This part closes a sealed battery cell's container, guides two sliding poles and takes the vent valve. Heights are from the container's shoulder, which is 206 x 145 mm outside. A tongue rises 15 mm from it, 199.4 x 138.4 mm outside and 2.5 mm thick, and the joint must stay gas-tight for life.

The poles stand at x = ±54 mm. Their 42.2 mm sliding faces run from -15 to +23.5 mm, with 3 mm O-rings in 38 mm grooves at +3 and +10 mm. The one at x = -54 mm rises up to 10 mm with age, when its 48 mm flange, whose top starts at -15 mm, must stop it. The central valve has an M27 x 3 plug 17 mm long, and its shoulder seats at +27.5 mm over a 27 x 2.5 mm O-ring. Gas reaches 25 kPa, with acid mist inside. 30,000 are needed a year.

The lid must hold gas round two poles, one of which rises with age. Flame-retardant ABS is injection moulded, with a core that unscrews from the M27 thread.

The top is 4.5 mm thick. A groove leaves 0.5 mm a side for glue round the tongue, and an inner lip reaches 3 mm below the skirt, so it enters first and straightens a bowed container wall. At 25 kPa the lift is about 650 N, which the tongue's long perimeter carries at under 0.1 MPa of shear.

Each pole runs in a tube that ends 5 mm below the shoulder, so the flange stops after 10 mm. The bore narrows from 43 to 42.5 mm for draft, still 0.3 mm over the pole. A 20° mouth leads the O-rings in. Two ribs, 2.2 mm thick at their lower edge, tie each tube to the lip. The bosses and neck are cored from below to avoid thick lumps. A seat 2 mm deep squeezes the valve's O-ring by 20%.

The part in CadQuery (millimetres):

```python
"""Lid. The top face is z = 0."""

from math import radians, tan
import cadquery as cq

WIDTH = 206
DEPTH = 145
CORNER_R = 8
LID_H, LID_EDGE_R = 21, 5
POLE_PITCH, BOSS_D, BOSS_H, BOSS_R = 108, 60, 2.5, 1.5
NECK_D, NECK_H, NECK_R = 41, 6.5, 2.5
DRAFT, SKIRT_DRAFT, EDGE, ROOT_R = 1, 0.5, 0.5, 0.8
WALL, INNER_R, LID_T, BOSS_CORE_D = 5.8, 2, 4.5, 54
TONGUE_T = 2.5
SEAM_GAP = 0.5
LIP_T, LIP_H, LIP_LEAD = 2.5, 24, 1.5  # the lip enters first and straightens a bowed wall
WEB_T, WEB_PITCH = 2.2, 36  # ribs under the lid
GLAND_D, GLAND_DEPTH, TUBE_WALL = 43, 26, 3  # bores in which the poles slide
MOUTH_D, MOUTH_L, MOUTH_ANGLE = 45.5, 5, 20  # lead-in for their O-rings
NECK_CORE_D, NECK_TUBE_D, NECK_DEPTH, RUN_OUT_D = 37, 34, 11, 27.4
PLUG_D = 27
PLUG_PITCH = 3
GASKET_SEAT_D = 34
GASKET_SEAT_H = 2
CENTER = [(0, 0)]
POLES = [(-POLE_PITCH / 2, 0), (POLE_PITCH / 2, 0)]


def drum(d, z, h, draft=DRAFT, points=CENTER):
    """A round boss or hole, d across at height z, that narrows by its draft over h (down if negative)."""
    cone = cq.Solid.makeCone(
        d / 2,
        d / 2 - abs(h) * tan(radians(draft)),
        abs(h),
        cq.Vector(0, 0, z),
        cq.Vector(0, 0, -1 if h < 0 else 1),
    )
    return cq.Workplane("XY").pushPoints(points).eachpoint(lambda loc: cone.moved(loc))


def level(part, z):
    """The edges that lie at height z."""
    return part.edges().filter(
        lambda edge: abs(edge.Center().z - z) < 0.01 and abs(edge.startPoint().z - z) < 0.01
    )


def rims(part, d, z):
    """The round edges at height z that are about d across."""
    return level(part, z).filter(
        lambda edge: edge.geomType() == "CIRCLE" and abs(2 * edge.radius() - d) < 0.9
    )


def footprint(inset, z):
    """The outline of the case, drawn in by inset."""
    outline = (
        cq.Sketch()
        .rect(WIDTH - 2 * inset, DEPTH - 2 * inset)
        .vertices()
        .fillet(max(CORNER_R - inset, INNER_R))
        .reset()
    )
    return cq.Workplane("XY", origin=(0, 0, z)).placeSketch(outline)


lid = footprint(0, -LID_H).extrude(LID_H, taper=SKIRT_DRAFT)
lid = lid.faces(">Z").edges().fillet(LID_EDGE_R)
lid = lid.faces("<Z").edges().chamfer(EDGE)

# Skirt, glue groove and inner lip
lip = WALL + SEAM_GAP + LIP_H * tan(radians(SKIRT_DRAFT))
lid = lid.cut(footprint(WALL - TONGUE_T - SEAM_GAP, -LID_H).extrude(LID_H - LID_T, taper=SKIRT_DRAFT))
lid = lid.union(footprint(lip, -LIP_H).extrude(LIP_H - LID_T, taper=-SKIRT_DRAFT))
lid = lid.faces("<Z").edges().chamfer(LIP_LEAD)
lid = lid.cut(footprint(lip + LIP_T, -LIP_H).extrude(LIP_H - LID_T, taper=SKIRT_DRAFT))
lid = level(lid, -LID_T).fillet(ROOT_R)

# Cored bosses, each over a tube that two ribs tie to the lip
lid = (
    lid.union(drum(BOSS_D, 0, BOSS_H, points=POLES))
    .cut(drum(BOSS_CORE_D, -LID_T, BOSS_H, points=POLES))
    .union(drum(GLAND_D + 2 * TUBE_WALL, 0, -GLAND_DEPTH, SKIRT_DRAFT, POLES))
)
lid = level(lid, BOSS_H - LID_T).fillet(ROOT_R)
webs = (
    cq.Workplane("XY", origin=(0, 0, -LID_H))
    .pushPoints([(x + side * WEB_PITCH / 2, y) for x, y in POLES for side in (-1, 1)])
    .rect(WEB_T, DEPTH - 2 * lip - LIP_T)
    .extrude(LID_H - 1, taper=-SKIRT_DRAFT)
)
lid = (
    lid.union(webs)
    .cut(drum(GLAND_D, -GLAND_DEPTH, GLAND_DEPTH + BOSS_H, SKIRT_DRAFT, POLES))
    .cut(drum(MOUTH_D, -GLAND_DEPTH, MOUTH_L, MOUTH_ANGLE, POLES))
)

# Threaded filling neck, cored from below
plug_hole = (
    cq.Workplane("XY", origin=(0, 0, NECK_H)).circle(PLUG_D / 2).extrude(-NECK_H - NECK_DEPTH)
)
lid = (
    lid.union(drum(NECK_D, 0, NECK_H))
    .cut(drum(NECK_CORE_D, -LID_T, NECK_H))
    .union(drum(NECK_TUBE_D, NECK_H - LID_T, LID_T - NECK_H - NECK_DEPTH))
    .cut(plug_hole)
    .cut(drum(RUN_OUT_D, NECK_H, -GASKET_SEAT_H - PLUG_PITCH))
    .cut(drum(GASKET_SEAT_D, NECK_H, -GASKET_SEAT_H))
)
lid = rims(lid, NECK_D, 0).fillet(NECK_R)
lid = rims(lid, BOSS_D, BOSS_H).fillet(BOSS_R)
lid = rims(lid, NECK_D, NECK_H).fillet(EDGE)
lid = rims(lid, NECK_CORE_D, -LID_T).fillet(ROOT_R)

result = lid
```
